- One of two upright guides on which a vehicle's sprung drive wheel moves up and down.
- Datum: top of the 5 mm base plate, 30 above the floor.
- Foot: in a pad 15 thick with a reamed 20 mm hole. An M8 × 20 screw comes up through the base plate.
- Slide: 115 high, with 20 mm plain bushes whose centres are 100 apart. Its underside travels from 15 to 35 above the datum.
- Top: a tube seats on the post's end, held by an M8 rod that needs 18 of thread. At the top of its travel the slide meets this tube.
- Worst load, shared by two posts: 1.8 kN up at the tyre, 55 beside the posts' line, and 1.07 kN of braking at the floor.
- Spring pull on the rod: 0.83 kN.
- 160 a year.

Bushes want a hard, smooth, round surface, and hardened shafting comes that way. It is sawn, faced, tapped and ground to 19.96, which runs in the 20 mm bushes and slips into the reamed pad.

The worst section is at the lower bush with the slide at its top. The tyre's overhang gives 1,800 × 55 / 2 = 49 N m, and braking gives 1,070 × 72.5 / 2 = 39 N m across it. Together that is 63 N m on a section modulus of 781 mm³, or 80 MPa, which is low for this steel.

The length is 150: the slide's top reaches exactly there at the end of its travel, so the tube on the post becomes the stop. Both ends have the same M8 thread, 20 deep, so the post can't be fitted upside down.

The part in CadQuery (millimetres):

```python
"""Spring post. Its origin is its middle, 75 above the top of the base plate."""

import cadquery as cq

BASE_T = 5
PAD_T = 15
PITCH = {3: 0.5, 4: 0.7, 5: 0.8, 6: 1, 8: 1.25, 10: 1.5, 12: 1.75}
CLEARANCE = 25
FLOOR_Z = CLEARANCE + BASE_T
WHEEL_D = 200
AXLE_Z = WHEEL_D / 2
WHEEL_TRAVEL = 10
SLIDE_Z = (FLOOR_Z + PAD_T + WHEEL_TRAVEL - AXLE_Z, 70)  # from the axle
SPRING_POST_L = AXLE_Z + SLIDE_Z[1] + WHEEL_TRAVEL - FLOOR_Z
PIN_HOLE = 20
PIN_PLAY = 0.04
PIN_D = PIN_HOLE - PIN_PLAY


def tap_drill(size):
    return round(size - PITCH[size] + 0.01, 1)


def turned(profile):
    """A half section (radius, height) to revolve about z."""
    return cq.Workplane("XZ").polyline(profile).close()


def rod_profile(d, length, edge=0.5):
    return [(0, -length / 2), (d / 2 - edge, -length / 2), (d / 2, edge - length / 2), (d / 2, length / 2 - edge), (d / 2 - edge, length / 2), (0, length / 2)]


d = PIN_D
length = SPRING_POST_L
size = 8
depth = 20

result = turned(rod_profile(d, length)).revolve(360, (0, 0, 0), (0, 1, 0))
for end in ("<Z", ">Z"):
    result = (
        result.faces(end)
        .workplane(origin=(0, 0, 0))
        .cboreHole(tap_drill(size), size, depth, depth + 3 * PITCH[size])
    )
```
